A servo motor's shaft, 5,000 a year. It carries 9.54 N m, reversing, at up to 3,000 rpm, and 490 N radially, 6 mm ahead of its output end.

Stations in mm from the output end:
- 0 to 50: coupling, 19 h6, key 6 × 6 × 40 centred at 25; M6 in the end, 15 deep.
- 50 to 62.15: pressed collar, bore 19.98.
- 62.15 to 76.15: bearing 6204, bore 20, inner ring 28.6 outside.
- 102 to 172: brass ring, two iron sleeves, brass ring, 5 + 60 + 5 long; bores 23.98 and 24.01, warmed on from the rear; key 6 × 6 × 40 centred at 137.
- 195 to 207: bearing 6203, bore 17, inner ring 24.4 outside.
- 218 to 244: resolver rotor, bore 12.7, key 3 × 3 × 10 centred at 230; then an M12 × 1 lock nut, 14.4 high.

All keys lie in line, since they set the motor's electrical zero. The inside is dry.

The load hangs 75 mm ahead of the front bearing's middle. The weakest section is the relief at that bearing's rear edge, 19.4 mm across: 35 N m there gives 49 MPa, which C45 bears without hardening.

The shaft is turned from both ends, the keyways are milled in one line, and the seats are ground between centres. The largest step, 28 mm, lies between the front bearing and the rotor. From there diameters fall toward both ends, so every part slides on from its own side and stops at a shoulder or at its neighbour.

The 28 and 22 mm shoulders stay below the bearings' inner rings. Ground seats have reliefs 0.3 deep beside their shoulders, so the wheel runs out and parts seat square.

The rotor's seat is 24.04: the sleeves get 0.03 mm of grip and the brass rings 0.06, since brass grows more when warm. The resolver's seat is 12.68, a sliding fit, as its nut clamps it.

CAD program (CadQuery, mm):

```python
"""Shaft, along z, which points to the rear. z = 0 is the motor's mounting face; the output end is at z = -55, so a station in the brief is z + 55."""

import cadquery as cq
from math import dist, radians, tan

SPIGOT_L = 6
LEAD_IN = 0.5
FLANGE_T = 15
PILOT_H = 3
FRONT_BEARING = (20, 47, 14, 28.6)  # 6204: bore, outside, width, inner ring
FRONT_HUB_END, CLAMP_NIP = FLANGE_T + SPIGOT_L, 0.15  # the front bearing stands 0.15 proud of its housing, so that a plate can clamp its outer ring
CLAMP_AT = FRONT_HUB_END + CLAMP_NIP
REAR_BEARING, REAR_BEARING_AT = (17, 40, 12, 24.4), 140  # 6203
RESOLVER_AT = 163
RESOLVER_L = 26
RESOLVER_SHAFT_D = 12.7
RESOLVER_END = RESOLVER_AT + RESOLVER_L
CORE_AT, SHEETS, SHEET_T = 52, 120, 0.5
CORE_L = SHEETS * SHEET_T
SLEEVE_L = CORE_L / 2
RING_T = 5
PRESS = 0.04
COLLAR_AT = -PILOT_H - 2  # the collar is the output's shoulder, and stands 2 mm proud of the motor's shaft seal and centring pilot
SHAFT_END, SHAFT_D, SHOULDER_D, SLEEVE_SEAT_D, REAR_SHOULDER_D, NECK_D = COLLAR_AT - 50, 19, 28, 24, 22, 16
NUT_D, NUT_PITCH, SHAFT_REAR, RELIEF_W, RELIEF_DEPTH = 12, 1, 204, 1.1, 0.3
KEY = 6
KEY_L = 40
KEY_AT = (SHAFT_END + COLLAR_AT) / 2
KEYWAY_DEPTH = 3.5
RESOLVER_KEY, RESOLVER_KEY_L, RESOLVER_KEY_AT, RESOLVER_KEYWAY_DEPTH = 3, 10, 175, 1.8
END_THREAD_L, END_HOLE_L, END_CENTRE_D, REAR_CENTRE_D = 15, 19, 8, 4
JOURNAL_FIT = 0.01
PITCH = {3: 0.5, 4: 0.7, 5: 0.8, 6: 1}


def slope(height, angle):
    return height * tan(radians(angle))


def turned(points):
    """A solid turned about the z axis, from the (radius, z) points of half its section."""
    return cq.Workplane("XZ").polyline(points).close().revolve(360, (0, 0), (0, 1))


def blind_hole(d, thread_l, hole_l):
    """A blind tapped hole, from z = 0 down: the thread, then the drill and its point."""
    r = (d - PITCH[d]) / 2
    return turned([(0, 0), (d / 2, 0), (d / 2, -thread_l), (r, -thread_l), (r, -hole_l), (0, -hole_l - slope(r, 31))])


RING_AT = CORE_AT - RING_T
SHAFT_STEPS = [  # diameter, from, to
    (SHAFT_D, SHAFT_END, COLLAR_AT + LEAD_IN),
    (FRONT_BEARING[0] + JOURNAL_FIT, COLLAR_AT + LEAD_IN, CLAMP_AT),
    (SHOULDER_D, CLAMP_AT, RING_AT),
    (SLEEVE_SEAT_D + PRESS, RING_AT, CORE_AT + CORE_L + RING_T + 1),
    (REAR_SHOULDER_D, CORE_AT + CORE_L + RING_T + 1, REAR_BEARING_AT),
    (REAR_BEARING[0] + JOURNAL_FIT, REAR_BEARING_AT, REAR_BEARING_AT + REAR_BEARING[2] + 1),
    (NECK_D, REAR_BEARING_AT + REAR_BEARING[2] + 1, RESOLVER_AT),
    (RESOLVER_SHAFT_D - 2 * JOURNAL_FIT, RESOLVER_AT, RESOLVER_END - 2 * NUT_PITCH - LEAD_IN),
    (NUT_D, RESOLVER_END - 2 * NUT_PITCH - LEAD_IN, SHAFT_REAR)]
SHOULDER = 2  # the largest step
SHAFT_RELIEFS = [  # floor diameter, from, width: beside each ground shoulder, and behind the thread
    *[(d - 2 * RELIEF_DEPTH, end - RELIEF_W, RELIEF_W) for d, _, end in SHAFT_STEPS[:SHOULDER]],
    *[(d - 2 * RELIEF_DEPTH, start, RELIEF_W) for d, start, _ in SHAFT_STEPS[SHOULDER + 1::2]],
    (NUT_D - 1.6 * NUT_PITCH, SHAFT_STEPS[-1][1], 2 * NUT_PITCH)]
KEYWAYS = [  # width, length, middle, and the floor's distance from the axis
    (KEY, KEY_L, KEY_AT, SHAFT_D / 2 - KEYWAY_DEPTH),
    (RESOLVER_KEY, RESOLVER_KEY_L, RESOLVER_KEY_AT, RESOLVER_SHAFT_D / 2 - RESOLVER_KEYWAY_DEPTH),
    (KEY, KEY_L, CORE_AT + SLEEVE_L, SLEEVE_SEAT_D / 2 - KEYWAY_DEPTH)]


def shaft_outline(steps):
    """(radius, z) from end to end; each step has a lead-in on the side from which its parts come."""
    points = []
    for k, (d, start, end) in enumerate(steps):
        r, edge = d / 2, 0.8
        if 0 < k < len(steps) - 1:
            step = r - steps[k - 1 if k <= SHOULDER else k + 1][0] / 2
            edge = step if step < edge else 0.3
        points += [(r - edge, start), (r, start + edge)] if k <= SHOULDER else [(r, start)]
        points += [(r, end - edge), (r - edge, end)] if k >= SHOULDER else [(r, end)]
    return [p for p, before in zip(points, [(0, 0), *points]) if dist(p, before) > 0.001]


shaft = turned([(0, SHAFT_END), *shaft_outline(SHAFT_STEPS), (0, SHAFT_REAR)])
for d, start, width in SHAFT_RELIEFS:
    shaft = shaft.cut(cq.Workplane("XY", origin=(0, 0, start)).circle(SHOULDER_D / 2).circle(d / 2).extrude(width))
for width, length, middle, floor in KEYWAYS:
    shaft = shaft.cut(cq.Workplane("YZ", origin=(floor, 0, middle)).slot2D(length, width, 90).extrude(width))
# M6 in the output end, and a centre at each end
shaft = shaft.cut(
    blind_hole(6, END_THREAD_L, END_HOLE_L).rotate((0, 0, 0), (1, 0, 0), 180).translate((0, 0, SHAFT_END)))
for end, way, d in ((SHAFT_END, 1, END_CENTRE_D), (SHAFT_REAR, -1, REAR_CENTRE_D)):
    shaft = shaft.cut(turned([(0, end), (d / 2, end), (0, end + way * slope(d / 2, 60))]))

result = shaft
```
